Two straight runners carry a crop-spraying drone on the ground, and each spans between a front and a rear leg. The legs end in couplers with 18.2 mm bores, whose middles are 556 mm apart; from each middle, a 4 mm cross screw sits 10 mm inward along the runner. The aircraft weighs 483 N loaded and may come down with one stone under the middle of a runner. Mud, pesticide and daily washing are normal. The maker builds in 1,200 runners a year.

The couplers settle the outside, so what is left to choose is metal and wall. The case that counts is the stone: half the weight, 241 N, in the middle of 556 mm gives 241 × 0.556 / 4 = 33.5 N m. An 18 mm tube with a 2.5 mm wall has a section modulus of 417 mm³, so it sees 80 MPa. In 6061-T6 that leaves a factor of about 3.4 for the shock of landing. A 1 mm wall would see 156 MPa and leave less than 1.8. The tube is sawn to 555 mm, which leaves half a millimetre at each coupler's middle, drilled through 9.5 mm from each end with 4.2 mm holes, and anodised against wet chemicals.

CAD program (build123d, mm):

```python
"""Skid: one runner, drawn along Z with the middle of its length at the origin. SKID_END_Y gives the couplers' middles along the aircraft, whose nose points to -Y."""

from math import radians, tan
from build123d import *

FRONT, REAR = -1, 1
LEG_D = 18
LEG_WALL = 2.5
SKID_END_Y = {FRONT: -312, REAR: 244}
COUPLER_SCREW = 10
X = Vector(1, 0, 0)
CUT = Mode.SUBTRACT


def peg(at, way, d, length, mode=Mode.ADD, draft=0):
    """A round boss, or a hole if it is cut, along a direction from a point or from each of a list of points."""
    planes = [Plane(Vector(point), z_dir=way) for point in (at if isinstance(at, list) else [at])]
    add([Solid.make_cone(d / 2, d / 2 - length * tan(radians(draft)), length, p) if draft else Solid.make_cylinder(d / 2, length, p) for p in planes], mode=mode)


SKID_L = SKID_END_Y[REAR] - SKID_END_Y[FRONT] - 1

with BuildPart() as skid:
    Cylinder(LEG_D / 2, SKID_L)
    Cylinder(LEG_D / 2 - LEG_WALL, SKID_L, mode=CUT)
    for way in (1, -1):
        peg((-LEG_D, 0, way * (SKID_L / 2 + 0.5 - COUPLER_SCREW)), X, 4.2, 2 * LEG_D, CUT)

result = skid.part
```
